Design the hinged blade of a small drone's two-blade rotor that turns counter-clockwise seen from above. Datum: the blade's hinge axis, 5.4 mm from the rotor's axis, and the flat top of the motor's bell. A shoulder screw 3.0 mm in diameter carries the blade; its 5 mm head sits 3.9 mm above the bell. The opposite blade's hinge is 10.8 mm away, and each blade must swing 130° either way for packing. Spin alone holds it out. In hover, at about 6,800 rpm, each blade lifts 0.24 N; unloaded, on a full cell of 4.2 V, the motor can reach 16,800 rpm. Tips may sweep up to 75 mm from the rotor's axis. Blades hit grass, walls and fingers. The yearly need is 400,000.

Polypropylene bends and springs back where a stiffer plastic would snap, and it is light, which keeps the pull on the hinge low. Moulding gives the twisted shape in one shot.

The blade ends 63.8 mm from its hinge, for a rotor about 138 mm across. The chord grows to 16.2 mm and narrows to 6 at the tip. The slope falls from about 19° at 15 mm from the hinge to 5° at the tip, since the tip moves faster. Sections have 4% camber and thin from 1.1 mm at the widest part to 0.85 at the tip, with 0.55 mm edges.

The eye is 6.2 mm across and 3.7 high, with a 3.2 mm bore: 0.2 mm of play on the shoulder both ways, so the blade swings freely. About 0.78 g at 33 mm radius pulls with 80 N at 16,800 rpm. Over the eye's 11 mm² that is 7.2 MPa, far below what polypropylene stands.

CAD program (CadQuery, mm):

```python
"""Blade A. The blade that turns counter-clockwise."""

import cadquery as cq

BLADE_EYE_D = 6.2
BLADE_EYE_HIGH = 3.7
BLADE_ROWS = [(1.8, 4.4, 0.3, 2.0, 2.6), (5.6, 8.3, 2.0, 2.3, 1.7), (10, 12.4, 4.0, 2.7, 1.35), (15, 15, 5.2, 2.8, 1.2), (22, 16.2, 5.3, 2.6, 1.1), (31, 16.2, 4.3, 2.4, 1.05),
              (41, 14.9, 2.9, 2.4, 1), (50, 12.6, 1.8, 2.6, 0.95), (57.5, 9.6, 1.0, 2.7, 0.9), (63.8, 6, 0.5, 2.8, 0.85)]  # from the pivot: distance, chord, rise, middle height, thickness
BLADE_EDGE = 0.55
BLADE_CAMBER = 0.04
BLADE_PLAY = 0.2
BLADE_SCREW_SHOULDER = 3


def camber(row, s):
    """A point (y, z) of the blade's mean surface; s runs from -1 at the trailing edge to 1 at the leading edge."""
    _, chord, rise, middle, _ = row
    return s * chord / 2, middle + rise * s / 2 + BLADE_CAMBER * chord * (0.5 - s * s)


def blade_section(row):
    up, down = [], []
    for s in (-1, -0.7, -0.35, 0, 0.35, 0.7, 1):
        y, z = camber(row, s)
        half = (BLADE_EDGE + (row[4] - BLADE_EDGE) * (1 - s**4) * (1 + 0.15 * s)) / 2
        up.append((y, z + half))
        down.append((y, z - half))
    return (
        cq.Workplane("YZ", origin=(row[0], 0, 0))
        .spline(up)
        .lineTo(*down[-1])
        .spline(down[-2::-1], includeCurrent=True)
        .close()
        .val()
    )


eye, bore = BLADE_EYE_D / 2, (BLADE_SCREW_SHOULDER + BLADE_PLAY) / 2
blade_eye = (
    cq.Workplane("XY")
    .circle(eye)
    .extrude(BLADE_EYE_HIGH)
    .edges("%CIRCLE")
    .fillet(0.5)
    .faces(">Z")
    .workplane(origin=(0, 0, BLADE_EYE_HIGH))
    .hole(2 * bore)
)
blade = cq.Workplane(obj=cq.Solid.makeLoft([blade_section(row) for row in BLADE_ROWS])).union(blade_eye)

result = blade
```
